Each of a toy car's four wheel drives needs this intermediate gear, 800,000 a year, turning freely on a fixed 2 mm steel pin between two plastic faces 10.6 mm apart. Heights are from the inner face, which has a relief 3.6 mm across and 0.6 mm deep round the pin. It is driven at 3.25:1 by an 8-tooth pinion 8.6 mm away, with teeth from 0.5 to 4.3 mm high, at up to 15,000 rpm and 1.5 mN m. It drives, at 2.8:1, a 28-tooth wheel 9.6 mm away that lies between 3.9 and 6.5 mm; below that wheel is its 4.7 mm hub. All teeth are module 0.5 and 20 degrees, shifted by +0.4 on the pinion and −0.2 on the wheel. The drive is greased once.

The ratios ask for 26 teeth against the pinion and 10 against the next wheel. The small gear passes on 1.5 × 3.25 × 0.9 = 4.4 mN m, or 1.8 N at its pitch circle, which is light work for acetal. Acetal also runs well on a steel pin, and both gears come out of the mould as one piece.

The large gear is 2.8 mm thick and lies low, beside the pinion's teeth. At 13.9 mm across it just clears the next gear's hub. The small one is 3.3 mm long and overlaps the wheel that it drives at both ends, so end play costs hardly any tooth width. Its shift of +0.4 leaves about 0.9 mm between tooth root and bore.

Hubs bring the length to 10 mm, which leaves 0.6 mm of float. The bore is 2.15 mm. The inner hub is 4.6 mm across so that it bears outside the 3.6 mm relief, and the gate's mark can sit over the relief.

CAD program (FreeCAD, mm):

```python
"""First gear. z is the distance from the car's centre line; the inner face, from which the brief gives heights, is at z = 8.3."""

from math import acos, cos, degrees, pi, radians, sin, tan
import FreeCAD as App
import Part
from FreeCAD import Vector

RIB_DRAFT = 0.6
MODULE, PRESSURE, BACKLASH, SMALL_SHIFT, LARGE_SHIFT = 0.5, 20, 0.1, 0.4, -0.2
FIRST_TEETH, SMALL_TEETH = 26, 10
TOOTH = {SMALL_TEETH: (0.95, 1.4), FIRST_TEETH: (1.1, 1.25)}
GEAR_HUB_D = 3.9
GEAR_X0 = 8.6
GEAR_X1 = 18.6
GEAR_BORE = 2.15
FIRST_WHEEL = (9, 11.8)
FIRST_SMALL_END = 15.1
GEAR_THRUST_D = 4.6


def polar(length, angle):
    return Vector(length * cos(radians(angle)), length * sin(radians(angle)), 0)


def lean(height, draft=RIB_DRAFT):
    return abs(height) * tan(radians(draft))


def post(d, root, tip, draft=RIB_DRAFT):
    """A round boss or core pin, d across at its tip."""
    way = 1 if tip > root else -1
    return Part.makeCone(d / 2 + lean(tip - root, draft), d / 2, abs(tip - root), Vector(0, 0, root), Vector(0, 0, way))


def bore(d, z0, z1):
    return Part.makeCylinder(d / 2, z1 - z0, Vector(0, 0, z0))


def funnel(d, mouth, way, size):
    """The lead-in of a hole d across, which runs from height mouth up (way 1) or down (-1)."""
    return Part.makeCone(d / 2 + size, d / 2, size, Vector(0, 0, mouth), Vector(0, 0, way))


def line(a, b):
    return Part.LineSegment(a, b).toShape()


def spline(points):
    curve = Part.BSplineCurve()
    curve.interpolate(points)
    return curve.toShape()


def toothed(teeth, z0, z1):
    """An involute spur gear with one tooth on +x."""
    shift = SMALL_SHIFT if teeth <= SMALL_TEETH else LARGE_SHIFT
    pitch, alpha = MODULE * teeth / 2, radians(PRESSURE)
    addendum, dedendum = TOOTH[teeth]
    base, tip, root = pitch * cos(alpha), pitch + MODULE * (addendum + shift), pitch - MODULE * (dedendum - shift)
    half = (MODULE * (pi / 2 + 2 * shift * tan(alpha)) - BACKLASH / 2) / (2 * pitch) + tan(alpha) - alpha
    start = max(base, root + 0.05)
    flank = [(r, degrees(half - tan(acos(base / r)) + acos(base / r))) for r in (start + (tip - start) * f for f in (0, 0.15, 0.5, 1))]
    foot, step = flank[0][1], 360 / teeth
    edges = []
    for at in (step * k for k in range(teeth)):
        edges += [
            line(polar(root, at - foot), polar(start, at - foot)),
            spline([polar(r, at - a) for r, a in flank]),
            line(polar(tip, at - flank[-1][1]), polar(tip, at + flank[-1][1])),
            spline([polar(r, at + a) for r, a in reversed(flank)]),
            line(polar(start, at + foot), polar(root, at + foot)),
            Part.Arc(polar(root, at + foot), polar(root - 0.04, at + step / 2), polar(root, at + step - foot)).toShape(),
        ]
    wheel = Part.Face(Part.Wire(edges))
    wheel.translate(Vector(0, 0, z0))
    return wheel.extrude(Vector(0, 0, z1 - z0))


gear = toothed(FIRST_TEETH, *FIRST_WHEEL)
gear = gear.fuse(toothed(SMALL_TEETH, FIRST_WHEEL[1], FIRST_SMALL_END))
gear = gear.fuse(post(GEAR_THRUST_D, FIRST_WHEEL[0], GEAR_X0))
gear = gear.fuse(post(GEAR_HUB_D - 0.1, FIRST_SMALL_END, GEAR_X1))
gear = gear.removeSplitter()
gear = gear.cut(bore(GEAR_BORE, GEAR_X0, GEAR_X1))
gear = gear.cut(funnel(GEAR_BORE, GEAR_X1, -1, 0.3))

result = gear.removeSplitter()
Part.show(result)
```
